Design the foot that fixes a slim camera mast upright on a rover's turntable. Heights count from the turntable's flat top, which is 53.5 mm across. It has a 21 mm recess in the middle, where screw heads stay 2.1 mm below the top, and four M3 threads on a 29 mm circle. The mast's lower end is a 15.46 mm round tenon, 13.3 mm long, under a 15.875 mm shoulder; it is bonded in with retaining compound. An M3 cross pin, 8 mm above the tenon's end, enters from one side, midway between two of the four threads, and sets the mast's angle. The camera is 291 mm up and may be pushed sideways with 20 N. Any tilt here shows in the pictures. It stands outdoors in dust and drips, and 20 are needed a year.

Stiffness decides the material: whatever the foot gives is multiplied up the mast. Printed nylon would be about 40 times softer than aluminium, so I turn it from 6061-T6 and paint it. Bore, pilot and underside are masked and stay bare: a coat of 0.03 mm would take 0.06 mm off the bore, more than the compound's whole gap, and an uneven one underneath would tilt the mast.

A 20.9 mm pilot, 1.2 mm deep, centres it in the turntable's recess and stays 0.9 mm above the screw heads. The flange is 37 mm across and 3.5 mm thick. The push makes 20 × 291 = 5,800 N mm, at worst 200 N on one screw. At the hub's root, 3.5 mm inside the screw, a quarter of the flange is 17 mm wide and sees 200 × 3.5 / (17 × 3.5² / 6) = 20 MPa.

The hub is 20 mm across and 15 mm high, which leaves room for button heads beside it. Its 15.5 mm bore gives the compound a 0.04 mm gap on the diameter. The bore is 13 mm deep, so the tenon lands on its floor, 2 mm above the turntable, and its shoulder stays 0.3 mm clear. A 3.1 mm hole through one wall, 10 mm up, fits the pin closely.

The model, in build123d:

```python
"""Mast foot."""

import math
from build123d import *

M3_CLEAR = 3.4
TABLE_RECESS_D = 21
FOOT_D, FOOT_T, FOOT_HUB_D, FOOT_H, FOOT_PCD, FOOT_FLOOR, FOOT_SCREW_Z = 37, 3.5, 20, 15, 29, 2, 10
FOOT_BORE = 15.5
FOOT_PILOT = (TABLE_RECESS_D - 0.1, 1.2)
UP = (Align.CENTER, Align.CENTER, Align.MIN)
CUT = Mode.SUBTRACT


def circle_of(diameter, start=45):
    """Four places on a bolt circle."""
    return [(diameter / 2 * math.cos(math.radians(start + 90 * k)), diameter / 2 * math.sin(math.radians(start + 90 * k))) for k in range(4)]


def frame(origin, z=(0, 0, 1), x=None):
    return Plane(origin, x_dir=x or ((1, 0, 0) if abs(z[0]) < 0.9 else (0, 1, 0)), z_dir=z).location


def turned(profile):
    """A solid of revolution about z through (radius, z) corners."""
    with BuildPart() as body:
        with BuildSketch(Plane.XZ):
            with BuildLine():
                Polyline(*profile, close=True)
            make_face()
        revolve(axis=Axis.Z)
    return body.part


bore, pilot, below, rim, hub = FOOT_BORE / 2, FOOT_PILOT[0] / 2, -FOOT_PILOT[1], FOOT_D / 2, FOOT_HUB_D / 2
with BuildPart() as foot:
    add(turned([(0, below), (pilot - 0.4, below), (pilot, below + 0.4), (pilot, 0), (rim, 0), (rim, FOOT_T - 0.6), (rim - 0.6, FOOT_T), (hub + 1, FOOT_T), (hub, FOOT_T + 1),
                (hub, FOOT_H - 0.4), (hub - 0.4, FOOT_H), (bore + 0.4, FOOT_H), (bore, FOOT_H - 0.4), (bore, FOOT_FLOOR), (0, FOOT_FLOOR)]))
    with Locations(frame((0, 0, FOOT_SCREW_Z), (-1, 0, 0))):
        Cylinder(1.55, FOOT_HUB_D, align=UP, mode=CUT)  # a close fit on the cross pin
    with Locations(*circle_of(FOOT_PCD)):
        Cylinder(M3_CLEAR / 2, FOOT_T, align=UP, mode=CUT)

result = foot.part
```
